Before buoyancy resin is poured into the bow of our hulls, something has to close off the battery well. Later the same piece steadies the front of the battery cradle. We need 40 a year.

The hull's inside at this station, measured from the deck's top face: 61.8 mm to each side of the centreline down to 105, 59.8 at 160 and 50.8 at 215, with the floor at 267. The deck is 3.2 mm thick. The moulding varies by a few tenths.

The piece goes in by hand through a hatch 72 wide and 216 long. The resin is poured from the well's side and must stop at 100 mm below deck; it foams and presses lightly as it rises. The cradle's flat end, 67 mm wide and reaching 150 below deck, then leans on the other face. The space may get damp.

The hull's shape varies, and nobody can reach in to fasten anything, so the piece should hold itself. I cut it with a knife from 20 mm sheet of soft closed-cell EVA, 1 mm oversize all round. It wedges against the skin and dams the resin. Closed cells do not soak up damp.

The board is about 126 mm wide and 266 high. Turned edge-on it needs only its 20 mm across the hatch, and its width lies along the 216. Then it is turned square and pushed into place.

The outline follows the hull: straight sides to 105 mm, an arc round the bilge, and a flat foot 60 mm wide at the keel.

A 30 mm hole, 52 mm below deck, takes the pour. Its lower edge is at 67 mm, so it stays above the foam's level of 100. Once set, the foam backs the soft board against the cradle.

CAD program (CadQuery, mm):

```python
"""Fore bulkhead."""

import cadquery as cq

HULL_W = 130
HULL_D = 270
WALL = 3.2
EDGE_R = 8
WATERLINES = [(5, 65), (-50, 65), (-105, 65), (-160, 63), (-215, 54), (-275, 28)]  # height, half-breadth
BOLT_Z = -52
BULKHEAD_T = 20
BULKHEAD_TIGHT = 1
POUR_D = 30
top = BULKHEAD_TIGHT - WALL
depth = HULL_D
sole = 30
pour_z = BOLT_Z

inset = WALL - BULKHEAD_TIGHT
bilge = [(half - inset, z) for z, half in WATERLINES[2:5]]
board = (
    cq.Workplane("XY")
    .moveTo(0, top)
    .lineTo(HULL_W / 2 - inset, top)
    .lineTo(*bilge[0])
    .threePointArc(bilge[1], bilge[2])
    .tangentArcPoint((sole, inset - depth), relative=False)
    .lineTo(0, inset - depth)
    .mirrorY()
    .extrude(BULKHEAD_T)
    # it reaches the deck
    .edges("|Z")
    .edges(">Y")
    .fillet(EDGE_R - inset)
    .faces(">Z")
    .workplane(origin=(0, pour_z, 0))
    .hole(POUR_D)
)

result = board
```
